A swivel caster of a 150 kg cart-lifting robot needs a seat between two upright sheets of the welded frame. Measured from the swivel's axis, the inner sheet's face is 42 mm away and the outer sheet's face 64.5 mm away on the other side. The inner sheet is 4 mm thick and has two slots for locating, centred 20 mm either side of the axis, each 14.2 × 6.2 mm. The caster's flange is 3 mm thick, has four 6.6 mm holes on a 46 mm square, and is put on from below. The worst load is 1,200 N upward, and it can act 22 mm off the axis in any direction as the caster swings. Indoor floors; 800 pieces a year.

The worst moment comes when the wheel trails toward the outer sheet. That end then carries 1,200 × 64 / 106.5 = 721 N, which over 64.5 mm makes 47 N m at the swivel's axis. A plate 68 mm wide and 6 mm thick has a modulus of 408 mm³, so it sees 114 MPa. S235 is enough, and it welds to the frame at both ends.

The 6 mm also serves the threads. Four M6 holes are tapped straight into the plate and get a full diameter of engagement, so no nuts have to be held above the caster.

Two tabs, 14 mm wide and 4 mm long, stand in the inner sheet's slots and end flush with its far side. They fix height and position for welding. The outer end is straight and simply meets its sheet. The blank is laser-cut and tapped, with no bends.

CAD program (CadQuery, mm):

```python
"""Caster plate."""

import cadquery as cq

SIDE_X = 250
PANEL_T = 1.5
BULKHEAD_T = 2
INSIDE = PANEL_T + BULKHEAD_T
WEB_X = 136
WEB_T = 4
WEB_OUT = WEB_X + WEB_T
TAB_W = 14
CASTER_TABS = (-20, 20)
CASTER_X = 182
CASTER_PITCH = 46
CASTER_PLATE_T = 6

tabs = (
    cq.Workplane("YZ", origin=(WEB_X - CASTER_X, 0, 0))
    .pushPoints([(y, CASTER_PLATE_T / 2) for y in CASTER_TABS])
    .rect(TAB_W, CASTER_PLATE_T)
    .extrude(WEB_T)
)

plate = (
    cq.Workplane("XY", origin=(WEB_OUT - CASTER_X, 0, 0))
    .box(SIDE_X - INSIDE - WEB_OUT, 68, CASTER_PLATE_T, centered=(False, True, False))
    .union(tabs)
    .faces(">Z")
    .workplane(origin=(0, 0, 0))
    .rarray(CASTER_PITCH, CASTER_PITCH, 2, 2)
    .hole(6)
)

result = plate
```
